The thumb pusher of a pipette's ejector is a PP shell that slides down over an inner arm. It needs a coloured border along both long edges and round the bottom, which must also keep the pusher from being pulled off the arm.

Heights are from the grip's foot, x from the pipette's axis, y sideways.

- Pusher: up to 81 mm its edges end at x = 9.55 mm, and above that they reach back to about 7.8 mm, over the border's ends. Its bottom is at 40.8 mm. Inside the edges a rebate 0.5 mm deep reaches y = ±8.9 mm from 46 to 78 mm. Its outside follows an ellipse about x = 7.1 mm, which at 39 mm is 9.8 mm either side of centre and reaches x = 17.8 mm, and at 81 mm is 10.05 mm and reaches 18.8 mm.
- Arm: 8.3 mm in radius about x = 7.8 mm, up to 75.5 mm. Above 41 mm its edges start at x = 8.95 mm. The pusher moves 5 mm down along it.
- Grip: a flat face at x = 7.6 mm or less, which must not be touched.

The thumb's 15 N goes into a rack on the pusher, not through this part, but the rack's 25° teeth push the pusher off the arm with 15 × tan 25° = 7 N, which this part must hold. Ethanol wipes reach it. We need 50,000 a year.

Because the pusher is PP, the border is PP too: the two can then be welded ultrasonically, and the colour is in the material.

It is a U of two rails and a bow. The rails are 1.8 mm deep, from x = 7.75 to 9.55 mm, so they close the pusher's edges and stay clear of the grip. The bow is 1.8 mm high and runs round under the pusher, out to x = 18.1 mm. The border runs from 39 to 81 mm and stands 0.3 mm proud of the pusher all round, which hides the joint. The bow is hollowed to 8.5 mm radius, 0.2 mm clear of the arm, and its lower edge next to the grip is rounded by 1.8 mm.

On each rail a tongue 0.5 mm high, 0.6 mm thick at its root and 0.2 mm at its top, fits the pusher's rebate. It locates the two and forms the shear weld. A tongue whose outer face only met the rebate's, at y = ±8.9 mm, would leave nothing to melt. So that face slopes, from y = ±9.1 mm at the rail, which overlaps the pusher by 0.2 mm, to ±8.7 mm at the top, which enters the rebate freely. The pusher first rests halfway up the slopes and sinks the last 0.25 mm as they melt; the gap beside their upper half is as large as the overlap, and takes the melt. Even if only 0.25 mm of the height welds, over 32 mm a side, the rack's 7 N loads it with just 7 / (2 × 32 × 0.25) = 0.4 MPa. The rails are slender and would bend inward instead of melting, so the welding nest must back them from inside, at the tips of their lips, and hold the pusher's sides from outside.

Lips 1.1 mm thick turn inward to y = ±7.2 mm, from 46 to 75.5 mm. They lie behind the arm's edges with 0.1 mm of play, so the pusher slides but cannot come off. Even if one lip took the rack's 7 N on 5 mm of its length, at its tip 1.3 mm from the rail, it would bend at 6 × 7 × 1.3 / (5 × 1.1²) = 9 MPa, and PP yields at about 30 MPa.

CAD program (CadQuery, mm):

```python
"""Pusher trim."""

import math

import cadquery as cq

ARM_X = 7.8
ARM_R = 8.3
ARM_TOP = 75.5
PUSHER_Z, PUSHER_X, PUSHER_EDGE, TRIM_W, LIP_Z = 39, 7.1, 7.75, 1.8, 46
WELD_Z, WELD_Y, WELD_H = (46, 78), 8.9, 0.5  # rebate for the tongues of the trim's shear joint
MELT = 0.2  # a tongue's overlap with the pusher at its root, and its clearance at its top
PUSHER_ROWS = [(PUSHER_Z, 17.8, 9.8), (81, 18.8, 10.05)]  # height, reach, half width


def block(x0, x1, y0, y1, z0, z1):
    return cq.Workplane(origin=(x0, y0, z0)).box(x1 - x0, y1 - y0, z1 - z0, centered=False)


(z0, reach0, half0), (z1, reach1, half1) = PUSHER_ROWS
trim = (
    cq.Workplane("XY", origin=(PUSHER_X, 0, z0))
    .ellipse(reach0 + 0.3 - PUSHER_X, half0 + 0.3, rotation_angle=180)
    .workplane(offset=z1 - z0)
    .ellipse(reach1 + 0.3 - PUSHER_X, half1 + 0.3, rotation_angle=180)
    .loft(ruled=True)
)
trim = trim.cut(block(-20, PUSHER_EDGE, -12, 12, 0, 100))
trim = trim.cut(block(PUSHER_EDGE + TRIM_W, 30, -12, 12, PUSHER_Z + TRIM_W, 100))
trim = trim.cut(cq.Workplane(origin=(ARM_X, 0, PUSHER_Z)).circle(ARM_R + 0.2).extrude(TRIM_W))
trim = trim.cut(block(0, 30, -ARM_R - 0.2, ARM_R + 0.2, PUSHER_Z + TRIM_W, 100))

# lips behind the arm's edges
lip = block(PUSHER_EDGE, PUSHER_EDGE + 1.1, 7.2, 9, LIP_Z, ARM_TOP)
trim = trim.union(lip).union(lip.mirror("XZ"))

# The shear joint that locates the pusher on its trim, as moulded; the outer face slopes.
x = PUSHER_EDGE + TRIM_W
tongue = (
    cq.Workplane(origin=(x, 0, WELD_Z[0]))
    .polyline([(0, ARM_R + 0.2), (0, WELD_Y + MELT), (WELD_H, WELD_Y - MELT), (WELD_H, ARM_R + 0.2)])
    .close()
    .extrude(WELD_Z[1] - WELD_Z[0])
)
trim = trim.union(tongue).union(tongue.mirror("XZ"))

# What rounds the trim's lower corner.
mid = TRIM_W * (1 - math.sqrt(0.5))
trim_corner = (
    cq.Workplane("XZ", origin=(PUSHER_EDGE, 0, PUSHER_Z))
    .lineTo(TRIM_W, 0)
    .threePointArc((mid, mid), (0, TRIM_W))
    .close()
    .extrude(12, both=True)
)
trim = trim.cut(trim_corner)

result = trim
```
